On its undriven side, a tilting camera cradle needs a shaft that carries it, reports its angle and stops it at the ends of travel. Measure from the inner face of the fixed block. A 6901 bearing (12 x 24 x 6 mm) sits just inside that face, its outer ring free to slide in a seat 7 mm deep, followed by a 16 mm clear bore. The driven side holds the cradle endways. An encoder's magnet hub, bore 6 mm and length 9 mm, starts 19 mm in. The cradle's side plate lies 7 mm out from the face and has a 12 mm centring hole and four M4 clearance holes on a 23 mm circle. The block's face has an arc groove 4.6 mm wide and 4.5 mm deep at 16 mm radius for a 4 mm stop pin, which must stand midway between two of the plate's four holes. The drive can push against the stop with 10 N m, and the cradle may arrive at 180°/s. Ten a year, outdoors.

The stop is the hard case. At 16 mm radius, 10 N m puts 625 N on a pin that overhangs its hole, and an arrival at full speed adds a blow. A soft steel's hole could open under that blow, so I use quenched and tempered 42CrMo4, nickel plated against rain.

Everything else is round and can be turned in line. A 40 mm flange, 6 mm thick, takes four M4 threads right through, and the pressed pin at 16 mm with 2 mm of edge left. A spigot 4 mm long centres the cradle's plate.

A 15 mm shoulder, 1 mm long, meets only the bearing's inner ring and sets the flange 1 mm off the bearing. The outer ring can slide, so it is the driven side that keeps the flange 1 mm off the block. The journal is 12.01 mm for a light press. Behind it the shaft drops to 10 mm, 3 mm clear of the bore all round, and then to 5.96 mm for the encoder's hub, whose step fixes its position while it is bonded.

The model, in CadQuery:

```python
"""Idler shaft, along z; the block's inner face is z = -22, and +z points into the block."""

import cadquery as cq

JOURNAL = 12
SHOULDER = 15
END_IN = 22
IDLER_FACE = 4
STOP_R = 16
STOP_PIN = 4
ENCODER_HUB_L = 9
ENCODER_FLOAT = 1
HUB_FLANGE_D, HUB_FLANGE_T, HUB_CIRCLE = 40, 6, 23
LEAD = 0.5  # lead-in of seats, spigots and shaft ends
PRESS, TIGHT = 0.02, 0.01  # interference of bearing seats and dowels, and of 12 mm k6 journals

FLANGE_IN = END_IN + 1 + HUB_FLANGE_T

# Flange, with its screw holes and the hole of the stop pin
shaft = (
    cq.Workplane("XY", origin=(0, 0, -FLANGE_IN))
    .circle(HUB_FLANGE_D / 2)
    .extrude(HUB_FLANGE_T)
    .edges("%CIRCLE")
    .chamfer(LEAD)
    .faces(">Z")
    .workplane()
    .polarArray(HUB_CIRCLE / 2, 45, 360, 4)
    .hole(4)
    .faces(">Z")
    .workplane()
    .pushPoints([(STOP_R, 0)])
    .hole(STOP_PIN - PRESS)
)

# Spigot on the outer side of the flange
shaft = (
    shaft.faces("<Z")
    .workplane()
    .circle((JOURNAL - 0.02) / 2)
    .extrude(4)
    .faces("<Z")
    .edges()
    .chamfer(LEAD)
)

# Shoulder, bearing journal, shaft and encoder seat, stepping down into the block
for d, length in [
    (SHOULDER, 1),
    (JOURNAL + TIGHT, 8),
    (10, END_IN - 8 + ENCODER_FLOAT - IDLER_FACE),
    (6 - 2 * PRESS, ENCODER_HUB_L),
]:
    shaft = (
        shaft.faces(">Z")
        .workplane()
        .circle(d / 2)
        .extrude(length)
        .faces(">Z")
        .edges()
        .chamfer(LEAD)
    )

result = shaft
```
